- Job: the last stop at the tail end of a screw-driven stage, for emergencies only.
- It must absorb about 4 J, from a 30 kg load at 450 mm/s and the motor's rotor, before any metal meets.
- It sits on a flat aluminium housing face, the datum, with two 4 mm holes, 4.5 deep, 10.5 mm either side of the centre plane and 13 mm above the stage's base.
- A 10 mm screw turns at height 21 on the centre plane and passes through the bumper's space.
- A flat steel plate, 41 mm wide and reaching down to height 7.5, strikes it squarely. A grease nipple stands 5.5 mm out of that plate, 8.5 mm off centre at height 26.3, with a 5 mm hexagon.
- The rail's floor is at height 6.5. Every millimetre of length costs travel.
- Grease and oil mist are present. 1,000 a year.

Grease rules out natural rubber, so this is nitrile at 90 Shore A, pressed in a mould from a weighed charge.

The block is 9.5 mm long. The nipple stands 5.5 mm proud of the plate, so 4 mm of squeeze is available before it touches the housing. I estimate 2.8 mm at about 4 kN for the full 4 J, which still has to be tested.

It is 29 mm wide and runs from height 8 to 21.4, clear of the rail's floor and below the nipple. A 12 mm cradle leaves 1 mm round the screw. About 320 mm² is left to meet the plate, or 12.5 MPa at 4 kN.

Two 4.4 mm pegs press into the 4 mm holes, so no screw or glue is needed. Their ends are chamfered to start them. They are 3.5 mm long, because rubber keeps its volume: each peg has about 51 mm³ for a hole of 57 mm³. At 4 mm it would have about 59 mm³, and the bumper would stand at least 0.1 mm off the housing. The sides have 0.6° of draft.

The model, in CadQuery:

```python
"""Tail bumper. Sketched across the stage: x from the centre plane, y up from the stage's base; z = 0 lies on the tail housing, the pegs point to -z.

Sizes named _Y and _Z are the stage's across and up, here x and y.
"""

import math

import cadquery as cq

AXIS_Z = 21  # the screw's height
LEAD_IN = 0.3  # the pegs' ends are chamfered by twice this
DRAFT = 0.6
BUMPER_W, BUMPER_L, BUMPER_Z, BUMPER_CRADLE_D = 29, 9.5, (8, 21.4), 12
PEG_D = 4
PEG_L = 3.5  # rubber keeps its volume: squeezed to the hole's width, a peg grows longer and must still fit the depth of 4.5
PEG_Y = 10.5
PEG_Z = 13
SQUEEZE = 0.4  # on the pegs' diameter: over twice what the mould strays

bottom, top = BUMPER_Z
cradle_x = math.sqrt((BUMPER_CRADLE_D / 2) ** 2 - (top - AXIS_Z) ** 2)  # where the cradle meets the top

face = (
    cq.Sketch()
    .segment((-BUMPER_W / 2, bottom), (BUMPER_W / 2, bottom))
    .segment((BUMPER_W / 2, top))
    .segment((cradle_x, top))
    .arc((0, AXIS_Z - BUMPER_CRADLE_D / 2), (-cradle_x, top))
    .segment((-BUMPER_W / 2, top))
    .close()
    .assemble()
    .vertices()
    .fillet(0.5)
    .reset()
)

bumper = cq.Workplane("XY").placeSketch(face).extrude(BUMPER_L, taper=DRAFT)
pegs = (
    cq.Workplane("XY")
    .pushPoints([(-PEG_Y, PEG_Z), (PEG_Y, PEG_Z)])
    .circle((PEG_D + SQUEEZE) / 2)
    .extrude(-PEG_L)
)

result = bumper.union(pegs).faces("<Z").edges().chamfer(2 * LEAD_IN)
```
